We need the input shaft of a hip drive: it carries the motor's rotor and drives three planets. Heights are from the planets' lower face.

- Planets: 30 teeth, module 0.5, 20°, axes 12 mm from the shaft's, height 0 to 4. A 78-tooth ring surrounds them. The carrier's face lies at −0.3 and the gear case starts at 4.6.
- Two ball bearings, 6 × 10 × 3, side by side from 4.8 to 10.8. Their inner rings measure 7.3 mm outside.
- Rotor hub, aluminium, from 10.8 to 15.5: a 5 mm bore with a flat 1.7 mm from the axis. It must sit tight and run true.
- A sensor magnet's face at 15.5, not to be touched.

Torque is 0.75 N m, 1.2 at peak, reversing, at 3,400 rpm. Bearings and hub are fitted from the hub's end. Two per unit, 2,000 a year.

Axes 12 mm apart and 30-tooth planets leave 18 teeth for the sun, 10 mm over the tips. I cut them on the shaft itself: a separate pinion would need a joint in a part only 15.3 mm long.

Everything is fitted from one end, so the diameters step down that way. The teeth run from 0 to 4.3, a little past the planets. A 7.2 mm shoulder follows, small enough to touch only the bearing's inner ring. Then come the 6 mm bearing seat and a 5.02 mm seat pressed into the rotor's hub. A flat 1.68 mm from the axis backs up the press and carries the torque if it slips. The full 5 mm round would see 49 MPa at 1.2 N m, rather more across the flat. The shaft ends 0.2 mm short of the magnet.

It is turned, hobbed and case-hardened in 16MnCr5. The seats are ground afterwards, so that teeth and rotor run on one axis.

CAD program (build123d, mm):

```python
"""Fast sun. First sun, cut on the rotor's shaft. The planets' lower face, height 0 in the brief, lies at z = 31 here; the hub's end points to +z."""

import math
from build123d import *

def sin(degrees):
    return math.sin(math.radians(degrees))


def cos(degrees):
    return math.cos(math.radians(degrees))


def tan(degrees):
    return math.tan(math.radians(degrees))


def polar(radius, degrees):
    return radius * cos(degrees), radius * sin(degrees)


PRESS = 0.02
MODULE = 0.5
SUN_TEETH = 18
BACKLASH = 0.04
ROTOR_BEARING = (6, 10, 3)
FAST_Z = 31
RING_TOP = 35.3
ROTOR_BEARING_Z, HUB_Z, MAGNET_Z = 35.8, 41.8, 46.5
HUB_SEAT = 5
HUB_FLAT = 1.7


def outline(corners):
    """A face from corners (x, y[, radius])."""
    runs = []
    for before, here, after in zip([corners[-1], *corners], corners, [*corners[1:], corners[0]]):
        p = Vector(here[:2])
        a, b = (Vector(before[:2]) - p).normalized(), (Vector(after[:2]) - p).normalized()
        radius, half = here[2] if len(here) > 2 else 0, a.get_angle(b) / 2
        runs.append((p + a * (radius / tan(half)), p + (a + b).normalized() * (radius / sin(half) - radius), p + b * (radius / tan(half))) if radius else (p,))
    edges = []
    for run, following in zip(runs, [*runs[1:], runs[0]]):
        edges += [Edge.make_three_point_arc(*run)] if len(run) > 1 else []
        edges += [Edge.make_line(run[-1], following[0])] if (run[-1] - following[0]).length > 1e-6 else []
    face = Face(Wire(edges))
    return face if face.normal_at().Z > 0 else -face


def rectangle(x0, y0, x1, y1, radius=0):
    return [(x, y, radius) if radius else (x, y) for x, y in ((x0, y0), (x1, y0), (x1, y1), (x0, y1))]


def slab(corners, z0, z1):
    return Solid.extrude(Pos(Z=z0) * outline(corners), (0, 0, z1 - z0))


def turned(profile):
    """A turned blank from its half section, as (diameter, z) corners."""
    with BuildPart() as blank:
        with BuildSketch(Plane.XZ):
            add(outline([(d / 2, *rest) for d, *rest in profile]))
        revolve(axis=Axis.Z)
    return blank.part


def sleeve(inside, outside, z0, z1, edge=0.2):
    """Half section of a plain ring or disc with broken edges."""
    rim = [(outside - 2 * edge, z0), (outside, z0 + edge), (outside, z1 - edge), (outside - 2 * edge, z1)]
    return rim + ([(inside + 2 * edge, z1), (inside, z1 - edge), (inside, z0 + edge), (inside + 2 * edge, z0)] if inside else [(0, z1), (0, z0)])


def flank(teeth, inner=False):
    """Root, pitch point and tip of an involute flank, as radius and angle from the middle of the tooth (of the gap, in a ring)."""
    pitch, way = MODULE * teeth / 2, 1 if inner else -1

    def involute(radius):
        angle = math.acos(min(pitch * cos(20) / radius, 1))
        return math.degrees(math.tan(angle) - angle)

    half = 90 / teeth + way * math.degrees(BACKLASH / 2 / pitch) + involute(pitch)
    return [(r, half - involute(r)) for r in (pitch - MODULE * (1 if inner else 1.25), pitch, pitch + MODULE * (1.25 if inner else 1))]


def toothed(teeth, inner=False):
    """The face of a spur gear with a tooth on +x, or of the room in a ring gear with a tooth on +x."""
    side, step = flank(teeth, inner), 360 / teeth
    flanks = [[polar(r, (k + inner / 2) * step + way * a) for r, a in side[::-way]] for k in range(teeth) for way in (-1, 1)]
    return Face(Wire([edge for a, b in zip(flanks, [*flanks[1:], flanks[0]]) for edge in (Edge.make_three_point_arc(*a), Edge.make_line(a[-1], b[0]))]))


SUN_D = MODULE * (SUN_TEETH + 2)
FAST_SUN_SECTION = [(0, FAST_Z), *sleeve(0, SUN_D, FAST_Z, RING_TOP)[:4], (7.2, RING_TOP), (7.2, ROTOR_BEARING_Z), (ROTOR_BEARING[0], ROTOR_BEARING_Z), (ROTOR_BEARING[0], HUB_Z - 0.5),
                    (ROTOR_BEARING[0] - 0.4, HUB_Z - 0.2), (HUB_SEAT + PRESS, HUB_Z - 0.2), (HUB_SEAT + PRESS, MAGNET_Z - 0.6), (HUB_SEAT - 0.4, MAGNET_Z - 0.2), (0, MAGNET_Z - 0.2)]


def gear(section, teeth, z0, z1):
    """A turned blank with teeth cut between two heights."""
    with BuildPart() as part:
        add(turned(section))
        with BuildSketch(Plane.XY.offset(z0)):
            Circle(MODULE * teeth)
            add(toothed(teeth), mode=Mode.SUBTRACT)
        extrude(amount=z1 - z0, mode=Mode.SUBTRACT)
    return part.part


with BuildPart() as sun:
    add(gear(FAST_SUN_SECTION, SUN_TEETH, FAST_Z, RING_TOP))
    add(slab(rectangle(HUB_FLAT - PRESS, -HUB_SEAT, HUB_SEAT, HUB_SEAT), HUB_Z, MAGNET_Z), mode=Mode.SUBTRACT)

result = sun.part
```
